After a glass capacitor has been pumped out, its pumping tube is melted off and the remaining stub is the last seal. Define that stub.

- It continues a neck of borosilicate glass 3.3, 6.5 mm outside and 3.5 mm bore. The neck's end face is the datum, and the stub runs straight on from it.
- From that face, at most 12 mm of length is free before the stub leaves the capacitor's room.
- Vacuum inside, 1 bar outside, for ten years.
- It is closed by hand on the pump, after a 450 °C bake, and can't be reworked.
- Fitters hold the capacitor by its glass, so the stub will be touched and sometimes knocked.
- 3,000 a year.

Glass of the neck's own kind fuses to it without a step in expansion, so the stub is borosilicate 3.3. An open tube is fused on for pumping, then softened and drawn off in the flame, which closes the bore and leaves the shape.

I keep it to 6 mm, half the length available, because a shorter stub gives a knock less leverage on the neck. The outside starts at the neck's 6.5 mm and curves in to a small rounded end, with no sharp point for a hand to meet.

The wall is 1.5 mm, the same as the neck's, so both sides of the joint heat alike. The 3.5 mm bore stops 3 mm in, with a rounded bottom, and leaves 3 mm of solid glass along the axis. The atmosphere presses the stub onto its neck with only 0.1 × π × 3.25² = 3.3 N. The thick end is there for knocks and for variation between hands.

CAD program (build123d, mm):

```python
"""Exhaust tip."""

from build123d import *

NECK_R = 4
TIP_D, TIP_L, TIP_POINT_R = 6.5, 6, 0.8
TIP_T = 1.5
TIP_OUTSIDE = [(TIP_D / 2, 0, 0), (TIP_D / 2, TIP_L / 2, NECK_R), (TIP_POINT_R / 2, TIP_L, TIP_POINT_R), (0, TIP_L, 0)]
TIP_INSIDE = [(TIP_D / 2 - TIP_T, -1, 0), (TIP_D / 2 - TIP_T, TIP_L / 2, TIP_T), (0, TIP_L / 2, 0)]


def core_section(face, plane=Plane.XZ):
    """Half section of all that lies between the given face and its axis."""
    points = [p[:2] for p in face]
    with BuildSketch(plane) as section:
        with BuildLine():
            FilletPolyline(points, radius=[p[2] for p in face[1:-1]])
            Polyline(*dict.fromkeys([points[-1], (0, points[-1][1]), (0, points[0][1]), points[0]]))
        make_face()
    return section.sketch


with BuildPart() as tip:
    revolve(core_section(TIP_OUTSIDE))
    revolve(core_section(TIP_INSIDE), mode=Mode.SUBTRACT)

result = tip.part
```
